A technician holds this outer shell to push an optical plug into its adapter and to release it; 400,000 a year. The adapter takes 8.9 x 7.3 mm with a 1.7 mm key underneath, 6 to 11.5 mm behind the front face and 0.9 mm high. Inside lies a frame 5.6 x 5.5 mm, 6.0 mm wide from 10.5 to 19.5 mm, with three pairs of flank features: ridges at 4.4 to 5.4 mm (6.7 across, 3.4 high), tabs at 8.7 to 10.5 mm (6.8 across, 2.3 high, sloped in front), and pads at 17.8 to 19.5 mm (7.25 across), where the split frame may open 0.3 mm a side at most. Two adapter hooks lock behind the ridges in tracks 5.5 mm high, their teeth within 4.1 mm; pulling the shell 1.5 to 2.2 mm must lift them clear, then draw out the frame. A boot's shoulder stands at 28.2 mm.

The shell must slide, snap and guide the hooks, so I mould it in V-0 nylon, which stretches over the tabs once. Two side halves form the windows.

Windows start at 2.6 mm, so the bars ahead of them meet the ridges after 1.8 mm of pull. At the rear, the windows' edges at 10.5 mm push on the tabs during insertion. Two inner barbs, 6.2 mm apart, hold 0.3 mm behind each tab.

Above and below each window runs a ramp, from 2.85 mm off the axis up to 3.75 mm. Pulled back, it lifts the hooks 0.4 mm over the ridges. The bars between the ramps lie level with the ridges and are bevelled, so a tooth passes them.

Behind the windows the room is 7.3 mm wide and opens slightly with draft. The pads can spread only about 0.14 mm a side. The length is 26 mm, which leaves 0.4 mm to the boot at full pull. Shallow grooves on all four sides serve the fingers.

CAD program (CadQuery, mm):

```python
"""SC grip."""

from math import radians, sqrt, tan
import cadquery as cq

DRAFT, PLAY, EDGE = 0.6, 0.2, 0.15
SLOPE = tan(radians(DRAFT))
RECESS_L, RECESS_DEPTH = 1.8, 0.12  # sinks a gate's stub below a face that slides
RIDGE_AT = 4.4
RIDGE_W = 6.7
GRIP_W, GRIP_H, GRIP_L = 8.9, 7.3, 26
KEY_AT, KEY_L, KEY_W, KEY_H = 6, 5.5, 1.7, 0.9  # underneath
FRAME_W, FRAME_H, FRAME_CORNER = 5.6, 5.5, 1.1
FRAME_REAR_W = 6
TAB_END = 10.5
GRIP_TRAVEL, GRIP_CORNER, GRIP_REAR_CORNER = 1.8, 0.5, 0.7
ROOM_W, ROOM_CORNER, GRIP_BARB_H = 7.3, 0.3, 2  # inside, behind the windows
WINDOW_AT, WINDOW_END, WINDOW_H, TAB_WINDOW_H = RIDGE_AT - GRIP_TRAVEL, 8.5, 4.1, 2.6
TRACK_H, TRACK_END, RAMP_AT, RAMP_END, RAMP_LOW, RAMP_HIGH = 5.5, 7.9, 3.8, 5.3, 2.85, 3.75
GRIP_GATE_AT = KEY_AT + KEY_L / 2
WAIST_AT, WAIST_END, WAIST_DEPTH = 15, 22.6, 0.1
GROOVE_AT, GROOVE_PITCH, GROOVE_W, GROOVE_DEPTH, FLANK_GROOVES, TOP_GROOVES = 16.5, 1.1, 0.4, 0.2, 6, 5
PANEL_AT, PANEL_L, PANEL_H, PANEL_DEPTH = 24.5, 1.8, 4.2, 0.1


def octagon(w, h, corner, crown=0):
    """Corners of a chamfered rectangle; a crown gives its top and bottom their draft."""
    edge = h / 2 - crown
    quarter = [(w / 2, edge - corner), (w / 2 - corner, edge)]
    half = quarter + ([(0, h / 2)] if crown else []) + [(-y, z) for y, z in quarter[::-1]]
    return half + [(-y, -z) for y, z in half]


def drafted(w, h, corner, length):
    """Corners of an octagon after its sides have drafted outwards over a length."""
    grow = SLOPE * length
    return octagon(w + 2 * grow, h + 2 * grow, corner + (2 - sqrt(2)) * grow)


def loft_along(*sections):
    """A ruled loft through sections across the axis, each given as x and its (y, z) corners."""
    wires = [cq.Wire.makePolygon([cq.Vector(x, y, z) for y, z in corners], close=True) for x, corners in sections]
    return cq.Workplane(obj=cq.Solid.makeLoft(wires, True))


def on_flanks(height, *corners):
    """A feature on each flank, from the (x, y) corners of its plan."""
    return cq.Workplane("XY").polyline(corners).close().extrude(height / 2, both=True).mirror("XZ", union=True)


def window(start, end, height):
    """An opening through both flanks."""
    return cq.Workplane("XY", origin=((start + end) / 2, 0, 0)).box(end - start, 2 * GRIP_W, height)


def gate_recess(x, z):
    return cq.Workplane("XY", origin=(x, 0, z)).box(RECESS_L, GRIP_W, 2 * RECESS_DEPTH)


def sc_grip_core():
    """The room in the grip: a guide for the frame's nose, then a wider room with two barbs that snap behind the tabs."""
    high, barb, wall = FRAME_H + PLAY, (FRAME_REAR_W + PLAY) / 2, ROOM_W / 2 + EDGE
    guide = loft_along(
        (0, drafted(FRAME_W + PLAY, high, FRAME_CORNER, WINDOW_END)),
        (WINDOW_END, octagon(FRAME_W + PLAY, high, FRAME_CORNER)),
    )
    room = loft_along(
        (WINDOW_END, octagon(ROOM_W, high, ROOM_CORNER)),
        (GRIP_L, drafted(ROOM_W, high, ROOM_CORNER, GRIP_L - WINDOW_END)),
    )
    barbs = on_flanks(GRIP_BARB_H, (WINDOW_END, barb), (TAB_END + 0.5, barb), (TAB_END + 2.5, wall), (WINDOW_END, wall))
    return guide.union(room).cut(barbs)


rows = [(0, 0.25, 0.4), (0.4, 0, GRIP_CORNER), (WAIST_AT - 1, 0, GRIP_CORNER), (WAIST_AT, WAIST_DEPTH, GRIP_CORNER),
        (WAIST_END, WAIST_DEPTH, GRIP_CORNER), (WAIST_END + 0.6, 0, GRIP_REAR_CORNER), (GRIP_L, 0, GRIP_REAR_CORNER)]  # x, inset, corner
bar = RIDGE_W / 2
part = loft_along(*[
    (x, octagon(GRIP_W - 2 * inset, GRIP_H - 2 * inset, corner, crown=SLOPE * GRIP_W / 2))
    for x, inset, corner in rows
])
key = (
    cq.Workplane("XY", origin=(KEY_AT + KEY_L / 2, 0, -GRIP_H / 2 - KEY_H))
    .slot2D(KEY_L, KEY_W)
    .extrude(KEY_H + EDGE)
)
part = part.union(key).cut(sc_grip_core()).cut(gate_recess(GRIP_GATE_AT, -GRIP_H / 2 - KEY_H))
# Tracks of the adapter's hooks: a bevel that spreads them, and a ramp that lifts them when the grip is pulled
part = part.cut(on_flanks(TRACK_H, (0, bar), (1, RAMP_HIGH), (RAMP_AT, RAMP_HIGH), (RAMP_END, RAMP_LOW),
                          (TRACK_END, RAMP_LOW), (TRACK_END, GRIP_W), (0, GRIP_W)))
# Between the tracks, the front bar lies level with the frame's ridge and is bevelled, so that a hook's tooth passes it
part = part.cut(on_flanks(WINDOW_H, (0, bar), (WINDOW_AT - 0.4, bar), (WINDOW_AT, bar - 0.1), (WINDOW_AT, GRIP_W), (0, GRIP_W)))
part = part.cut(window(WINDOW_AT, WINDOW_END, WINDOW_H))
part = part.cut(window(WINDOW_END, TAB_END, TAB_WINDOW_H))

mouth = (GROOVE_W + EDGE) / 2
floor = mouth - 2 * GROOVE_DEPTH / tan(radians(70))
for plane, size, count in (("XY", GRIP_W, FLANK_GROOVES), ("XZ", GRIP_H, TOP_GROOVES)):  # finger grooves
    low = size / 2 - WAIST_DEPTH - GROOVE_DEPTH
    high = low + 2 * GROOVE_DEPTH
    for k in range(count):
        x = GROOVE_AT + k * GROOVE_PITCH
        for side in (1, -1):
            groove = (
                cq.Workplane(plane)
                .polyline([(x - floor, side * low), (x + floor, side * low), (x + mouth, side * high), (x - mouth, side * high)])
                .close()
                .extrude(GRIP_W, both=True)
            )
            part = part.cut(groove)

panels = (
    cq.Workplane("XY")
    .pushPoints([(PANEL_AT, GRIP_W / 2), (PANEL_AT, -GRIP_W / 2)])
    .box(PANEL_L, 2 * PANEL_DEPTH, PANEL_H)
)
result = part.cut(panels)
```
